- Sits on the rotor shaft of a flat servo motor in a robot's arm and drives the first gear wheel. 1,200 are needed a year.
- Datum: the shaft's shoulder, z 0. Beyond it the shaft is Ø8 and 7.5 long, with a 2 × 2 × 6 key sunk 1.2 deep and an M3 thread in its end.
- Wheel: module 0.8, 61 teeth, shift −0.3, 20°, from z 0.5 to 7.5, at 31.6 centre distance. The ratio is 18:61.
- A Ø12 washer under the M3 screw holds the pinion against the shoulder.
- 0.85 N m continuous and 2 N m at peak, in both directions, up to 4,300 rpm.
- Enclosed, in grease.

At 2 N m the teeth carry 2 / 0.0072 = 280 N and reverse all day, so this is a case-hardened gear of 16MnCr5.

It is a plain ring, 8 mm wide. That covers the wheel's 7 mm with 0.5 to spare on each side. It also stands 0.5 mm past the shaft's end, so the washer clamps the pinion and not the shaft.

The 18 teeth have a shift of +0.3 to match the wheel's −0.3, which thickens their roots and keeps the centre distance. The keyway reaches 5 mm from the axis and lies under a tooth, where there is most metal. About 1.3 mm is left at its corners. It has 0.08 mm of side play for retaining compound.

The bore is ground after hardening; the flanks are left as they are.

CAD program (build123d, mm):

```python
"""Motor pinion, drawn from z 8.5 to 16.5. The shaft's shoulder, the brief's z 0, is at z 16.5 here, and the shaft's end points down."""

import math
from dataclasses import dataclass
from functools import cache
from build123d import *

KEY_PLAY = 0.08  # in the keyways of the motors' pinions, where retaining compound fills it


@dataclass(frozen=True)
class Gear:
    module: float
    teeth: int
    shift: float = 0
    backlash: float = 0.075  # room for what the quench distorts; two such motors drive each joint, and take it up between them

    @property
    def pitch(self):
        return self.module * self.teeth / 2

    @property
    def tip(self):
        return self.pitch + self.module * (1 + self.shift)


MOTOR_PINION = Gear(0.8, 18, 0.3)
CASE_DEPTH = 27
MOTOR_PINION_WIDTH = 8
MOTOR_PINION_AT = 8.5
MOTOR_SHAFT = 8


def polar(radius, angle, about=(0, 0)):
    return (about[0] + radius * math.cos(math.radians(angle)), about[1] + radius * math.sin(math.radians(angle)))


def section(*corners, plane=Plane.XZ):
    """A half section through (radius, height) corners. A third number chamfers the corner, or rounds it if negative."""
    points, rounds = [], []
    for before, here, after in zip(corners[-1:] + corners[:-1], corners, corners[1:] + corners[:1]):
        spot, size = Vector(here[:2]), here[2] if len(here) > 2 else 0
        if size > 0:
            points += [spot + (Vector(other[:2]) - spot).normalized() * size for other in (before, after)]
        else:
            points.append(spot)
            rounds += [(spot, -size)] * (size < 0)
    with BuildSketch(plane) as half:
        with BuildLine():
            Polyline(*points, close=True)
        make_face()
        for spot, radius in rounds:
            fillet(half.vertices().sort_by_distance(spot)[0], radius)
    return half.sketch


def above(z):
    return Plane.XY.offset(z)


def involute(angle):
    return math.tan(angle) - angle


@cache
def spur_outline(gear):
    """Involute teeth of 20 degrees with rounded roots; the first points along +x."""
    pressure, m = math.radians(20), gear.module
    base, root = gear.pitch * math.cos(pressure), gear.pitch - m * (1.25 - gear.shift)
    thickness = m * (math.pi / 2 + 2 * gear.shift * math.tan(pressure)) - gear.backlash
    half = lambda r: math.degrees(thickness / 2 / gear.pitch + involute(pressure) - involute(math.acos(min(base / r, 1))))
    start, step = max(base + 0.02 * m, root + 0.28 * m), 360 / gear.teeth
    radii = [start + (gear.tip - start) * share for share in (0, 0.12, 0.35, 0.65, 1)]
    edges = []
    for k in range(gear.teeth):
        rising, falling = ([Vector(polar(r, k * step + side * half(r))) for r in radii] for side in (-1, 1))
        edges += [Edge.make_spline(rising), Edge.make_three_point_arc(rising[-1], polar(gear.tip, k * step), falling[-1]), Edge.make_spline(falling[::-1]),
                  Edge.make_three_point_arc(falling[0], polar(root, (k + 0.5) * step), polar(start, (k + 1) * step - half(start)))]
    return Face(Wire(edges))


def tooth_gaps(gear, low):
    """What the hob takes from a blank, on the plane at low."""
    with BuildSketch(above(low)) as gaps:
        Circle(gear.tip + 1)
        add(spur_outline(gear), mode=Mode.SUBTRACT)
    return gaps.sketch


def keyway(width, reach, low):
    with BuildSketch(above(low)) as way:
        Rectangle(reach, width, align=(Align.MIN, Align.CENTER))
    return way.sketch


def keyed_wheel(gear, half, teeth, key_width, key_reach):
    with BuildPart() as piece:
        revolve(half)
        extrude(tooth_gaps(gear, teeth[0]), teeth[1] - teeth[0], mode=Mode.SUBTRACT)
        extrude(keyway(key_width, key_reach, teeth[0]), 2 * CASE_DEPTH, both=True, mode=Mode.SUBTRACT)
    return piece.part


MOTOR_PINION_BAND = (MOTOR_PINION_AT, MOTOR_PINION_AT + MOTOR_PINION_WIDTH)
MOTOR_KEY = (2 + KEY_PLAY, MOTOR_SHAFT / 2 + 1)


def plain_wheel_section(gear, bore, teeth):
    return section((bore / 2, teeth[0], 0.3), (gear.tip, teeth[0]), (gear.tip, teeth[1]), (bore / 2, teeth[1], 0.3))


def motor_pinion_section():
    return plain_wheel_section(MOTOR_PINION, MOTOR_SHAFT, MOTOR_PINION_BAND)


result = keyed_wheel(MOTOR_PINION, motor_pinion_section(), MOTOR_PINION_BAND, *MOTOR_KEY)
```
